- The arm carries one motor and propeller, 0.37 kg together, out from a quadcopter's body.
- Datum: the motor's axis; distances run along the arm.
- Motor: four M3 screws on a 25 mm circle, from below, with 40 mm round seats above and below the arm. Keep a 16 mm opening on the axis so that water drains.
- Body clamp: M3 fastenings at 340, 360 and 383 mm inward, each with an 8 mm pillar that enters from above and bears on the arm's lower wall.
- Side cheeks: M3 cross bolts at 31 mm outward and at 26, 51, 333 and 353 mm inward, each in a 5 mm sleeve.
- Room at the root: 25.5 mm high, under the motor's leads.
- Load: 55 N upward at the motor. The rotor turns at 55 Hz in hover and 100 Hz at full throttle; stay above the hover speed.
- Outdoors; 1,200 a year.

Stiffness settles this arm. At the 340 mm clamp, 55 N makes 18.7 N m, only about 19 MPa in the drilled section, but the arm mustn't ring at hover speed.

I use 25 x 25 x 2 mm square tube in 6061-T6, nearly the full height available. Its second moment is 16,300 mm⁴, so the tip stiffness is 86 N/mm. With about 0.5 kg acting there, the arm on a rigid root rings near 66 Hz. That is 20% above hover, less whatever the body's plates give, and the rotor still crosses it in a hard climb, at about 4,000 rpm. Before the first batch, measure the shake of a mounted arm from idle to full throttle, with the aircraft tied down; the arm must ring above 55 Hz. The flats also give seats and cheeks something to bear on.

The tube is sawn to 428 mm, from 392 mm inward to 36 mm outward, then drilled and anodised. Each clamp hole is 8.1 mm in the top wall and 3.2 mm in the bottom one, so the pillar drops in and stands on metal. Cross holes follow the same scheme at 5.1 and 3.2 mm. The motor's screws pass just inside the side walls, where the tube resists their clamping best.

The part in FreeCAD (millimetres):

```python
"""Arm."""

import math
import FreeCAD as App
import Part
from FreeCAD import Vector

CORNERS = [(1, -1), (1, 1), (-1, 1), (-1, -1)]
M3_CLEAR = 3.2
TUBE = 25
TUBE_WALL, TUBE_R = 2, 1
ARM_ROOT, ARM_TIP = -392, 36
TIP_BOLTS, END_BOLT, ROOT_BOLTS = (-51, -26), 31, (-353, -333)
CROSS_BOLTS = (*ROOT_BOLTS, *TIP_BOLTS, END_BOLT)
ROOT_POSTS, LEG_BOLT = (-383, -360), -340
UPRIGHTS = (*ROOT_POSTS, LEG_BOLT)
ROOT_POST_D = 8
CROSS_SLEEVE_D = 5
SLEEVE_PLAY = 0.1
MOTOR_PCD = 25  # four M3 on a 25 circle
SEAT_HOLE = 16  # through both seats and the tube: it clears the motor's circlip and lets water out


def square(size, x=0, y=0):
    return [(x + sx * size / 2, y + sy * size / 2) for sx, sy in CORNERS]


def square_bar(size):
    return Part.makeBox(ARM_TIP - ARM_ROOT, size, size, Vector(ARM_ROOT, -size / 2, -size / 2))


MOTOR_HOLES = square(MOTOR_PCD / math.sqrt(2))
ACROSS = Vector(0, -1, 0)
UP = Vector(0, 0, 1)

arm = square_bar(TUBE)
arm = arm.makeFillet(TUBE_R, [e for e in arm.Edges if e.BoundBox.XLength > TUBE])
arm = arm.cut(square_bar(TUBE - 2 * TUBE_WALL))

for s in CROSS_BOLTS:
    arm = arm.cut(Part.makeCylinder(M3_CLEAR / 2, TUBE, Vector(s, TUBE / 2, 0), ACROSS))
    arm = arm.cut(Part.makeCylinder((CROSS_SLEEVE_D + SLEEVE_PLAY) / 2, TUBE / 2, Vector(s, 0, 0), ACROSS))
for s in UPRIGHTS:
    arm = arm.cut(Part.makeCylinder(M3_CLEAR / 2, TUBE, Vector(s, 0, -TUBE / 2), UP))
    arm = arm.cut(Part.makeCylinder((ROOT_POST_D + SLEEVE_PLAY) / 2, TUBE / 2, Vector(s, 0, 0), UP))
for x, y in MOTOR_HOLES:
    arm = arm.cut(Part.makeCylinder(M3_CLEAR / 2, TUBE, Vector(x, y, -TUBE / 2), UP))
arm = arm.cut(Part.makeCylinder(SEAT_HOLE / 2, TUBE, Vector(0, 0, -TUBE / 2), UP))

result = arm
Part.show(result)
```
